- Mating plate of one half of a two-part folding cutlery handle. It closes a tool channel and couples to the other half's plate.
- Datum: handle centre, x along, y toward the back. The handle is 88 x 19.5 mm with round ends.
- Three 2.6 mm pins pass at (±35, -2) and (0, 5.3); nothing may stand proud of the mating face round them.
- The other plate has two studs, neck 2.6 mm, head 3.8 mm. They enter at (27, 0.45) and (-13.5, 0.45), then slide 4 mm toward -x. The play under the heads is 0.1 mm.
- It also has a 3 mm peg, which enters at (0, -5), ends at (-4, -5) and must stop the parting slide.
- Coupled, its 1.4 mm hole lies at (16.5, 0.45), for a click that also removes the play.
- Pull on the coupling: 50 N. Wet use.
- 200,000 a year.

One stamped sheet can do all of this, so I use 0.8 mm 420 stainless, hardened so that the slots wear slowly and a spring can be cut from the plate itself.

The eyes are 4.2 mm for the 3.8 mm heads and the slots 2.7 mm for the necks, which leaves 0.55 mm of plate under each side of a head. The peg's slot has 0.15 mm of play at the coupled end, so the studs seat first; at the other end it stops the heads in the eyes.

The click is a tongue 3.6 mm wide and 14 mm long from root to dimple. The dimple is 0.45 mm high, so sliding bends the tongue 0.35 mm: 1.5 x 200,000 x 0.8 x 0.35 / 14² = 430 MPa, which hardened 420 bears easily. The dimple's 45 degree wall rests on the rim of the hole and keeps pushing the plates apart. The pin holes are countersunk 0.45 mm on the mating face.

The model, in OpenSCAD:

```openscad
// Keyhole liner.

$fn = 96;

LENGTH = 88;
WIDTH = 19.5;
END_R = 9;
LINER_T = 0.8;
SCALE_T = 0.4;
LINER_INSET = SCALE_T + 0.2;
PIVOT_X = 35;
PIVOT_Y = -2;
ANCHOR_Y = 5.3;
RIVETS = [[PIVOT_X, PIVOT_Y], [-PIVOT_X, PIVOT_Y], [0, ANCHOR_Y]];
RIVET_D = 2.6;
SINK = 0.45;
HOLE_D = 2.7;
STUDS = [for (x = [-23, 17.5]) [x, 0.45]];  // as they stand on the other plate; the keyholes' eyes lie SLIDE away
KEYHOLE_D = 4.2;
SLIDE = 4;
PEG = [4, -5];
PEG_D = 3;
PEG_PLAY = 0.15;
CLICK = [-16.5, 0.45];
DIMPLE_D = 1;
DIMPLE_H = 0.45;
TONGUE_L = 14;
TONGUE_W = 3.6;
TONGUE_GAP = 1;
eps = 0.01;

// Points of an arc, without its last one, where the next arc starts.
function arc(centre, r, from, to, n = 48) =
    [for (i = [0 : n - 1])
        let (a = from + (to - from) * i / n)
        centre + r * [cos(a), sin(a)]];

// The handle's barrel outline, drawn in by inset.
module plan(inset) {
    centre = LENGTH / 2 - END_R;
    r = END_R - inset;
    lean = 2 * atan((WIDTH / 2 - END_R) / centre);
    barrel_r = r + centre / sin(lean);
    barrel_y = barrel_r - (WIDTH / 2 - inset);
    polygon(concat(
        arc([centre, 0], r, lean - 90, 90 - lean),
        arc([0, -barrel_y], barrel_r, 90 - lean, 90 + lean),
        arc([-centre, 0], r, 90 + lean, 270 - lean),
        arc([0, barrel_y], barrel_r, 270 - lean, 270 + lean)
    ));
}

// Round embosses with walls at 45 degrees, standing on z = 0 and rooted eps below it.
module embosses(places, top_d, height) {
    for (p = places)
        translate([p[0], p[1], -eps])
            cylinder(h = height + eps, r1 = top_d / 2 + height + eps, r2 = top_d / 2);
}

module slot(length, d) {
    hull()
        for (side = [-1, 1])
            translate([side * (length - d) / 2, 0])
                circle(d = d);
}

module inner_liner() {
    difference() {
        linear_extrude(LINER_T)
            plan(LINER_INSET);
        for (p = RIVETS)
            translate([p[0], p[1], -eps]) {
                cylinder(h = LINER_T + 2 * eps, d = RIVET_D);
                cylinder(h = SINK + eps, r1 = RIVET_D / 2 + SINK + eps, r2 = RIVET_D / 2);
            }
    }
}

// A U-shaped gap that leaves the tongue standing, round its tip at the origin.
module tongue_gap() {
    r = (TONGUE_W + TONGUE_GAP) / 2;
    inner = r - TONGUE_GAP / 2;
    outer = r + TONGUE_GAP / 2;
    difference() {
        union() {
            circle(r = outer);
            translate([0, -outer])
                square([TONGUE_L, 2 * outer]);
        }
        circle(r = inner);
        translate([0, -inner])
            square([TONGUE_L + eps, 2 * inner]);
    }
    for (side = [-1, 1])
        translate([TONGUE_L, side * r])
            circle(d = TONGUE_GAP);
}

// Two keyholes, the peg's slot and the gap round the tongue. This liner faces the other, so x runs the other way.
module keyhole_slots() {
    mirror([1, 0, 0])
        translate([0, 0, -eps])
            linear_extrude(LINER_T + 2 * eps) {
                for (p = STUDS) {
                    translate(p - [SLIDE / 2, 0])
                        slot(SLIDE + HOLE_D, HOLE_D);
                    translate(p - [SLIDE, 0])
                        circle(d = KEYHOLE_D);
                }
                translate(PEG - [(SLIDE - PEG_PLAY) / 2, 0])
                    slot(SLIDE + PEG_D + PEG_PLAY, PEG_D + PEG_PLAY);
                translate(CLICK)
                    tongue_gap();
            }
}

module dimple() {
    rotate([0, 180, 0])
        embosses([CLICK], DIMPLE_D, DIMPLE_H);
}

module liner() {
    difference() {
        union() {
            difference() {
                inner_liner();
                keyhole_slots();
            }
            dimple();
        }
        translate([0, 0, LINER_T])
            dimple();
    }
}

liner();
```
